The part carries a drone's battery, up to 200 x 92 x 65 mm and 2.5 kg, above the electronics on the hub. It rests on four threaded M3 spacers, 25 mm high, at 53.5 mm to either side of the centre and 62 mm ahead of and behind it; the flight controller below reaches to 3.5 mm under it. Two hook-and-loop straps, 25 mm wide and 1.5 mm thick, hold the pack, which lies lengthwise. Cables and antenna masts leave the tray a space 180 mm square. Beside the pack, the battery leads, 6.3 mm thick, rise 106 mm ahead of the centre, and the rear mast, 14.5 mm thick at its nut, stands 121 mm behind it. 300 trays are needed a year.

Only 3.5 mm is free over the flight controller, so deep ribs are out there. Folded edges would pass outside it, but aren't needed: a flat sheet of 7075, 1.5 mm thick and laser-cut, does the job. Taken as a beam 138 mm wide, with the pack's 25 N at the middle of the 124 mm between spacers, it is stressed to 15 MPa, where 7075-T6 yields at about 500, and sags 0.4 mm.

It measures 138 x 154 mm with 12 mm corners. A 200 mm pack overhangs each end by 23 mm, which is harmless if it is strapped down centrally: it then ends 3 mm short of the battery leads and 14 mm short of the rear mast. The spacers' screws lie 53.5 mm out, so their heads clear a pack that reaches 46 mm.

Four slots of 29 x 3.5 mm take the straps, 43 mm ahead of and behind the centre, so the pack is held on both sides of its middle. The straps bear on the slots' inner edges. The outer edges are 87.5 mm apart, and a 92 mm pack therefore covers the slots and pinches the straps at its sides. Packs up to 80 mm wide sit clear of the slots, but the straps need checking for wear under the widest one.

The model, in FreeCAD:

```python
"""Battery tray."""

import FreeCAD as App
import Part
from FreeCAD import Vector

M3_HOLE = 3.2
PLATE_T = 1.5
TRAY = (138, 154)
TRAY_CORNER = 12
TRAY_SCREW = (53.5, 62)
STRAP_X = 41
STRAP_Y = 43
STRAP_T = 1.5
STRAP_SLOT = (29, 3.5)


def four(x, y):
    return [(x, y), (-x, y), (-x, -y), (x, -y)]


def slot(x, y, length, width):
    r = width / 2
    h = length / 2 - r
    a = Vector(x + r, y - h, 0)
    b = Vector(x + r, y + h, 0)
    c = Vector(x - r, y + h, 0)
    d = Vector(x - r, y - h, 0)
    wire = Part.Wire([
        Part.LineSegment(a, b).toShape(),
        Part.Arc(b, Vector(x, y + h + r, 0), c).toShape(),
        Part.LineSegment(c, d).toShape(),
        Part.Arc(d, Vector(x, y - h - r, 0), a).toShape(),
    ])
    return Part.Face(wire).extrude(Vector(0, 0, PLATE_T))


tray = Part.makeBox(*TRAY, PLATE_T, Vector(-TRAY[0] / 2, -TRAY[1] / 2, 0))
corners = [e for e in tray.Edges if e.BoundBox.ZLength > PLATE_T / 2]
tray = tray.makeFillet(TRAY_CORNER, corners)

for x, y in four(STRAP_X + (STRAP_SLOT[1] - STRAP_T) / 2, STRAP_Y):  # the strap bears on the inner edges
    tray = tray.cut(slot(x, y, *STRAP_SLOT))

for x, y in four(*TRAY_SCREW):
    tray = tray.cut(Part.makeCylinder(M3_HOLE / 2, PLATE_T, Vector(x, y, 0)))

result = tray
Part.show(result)
```
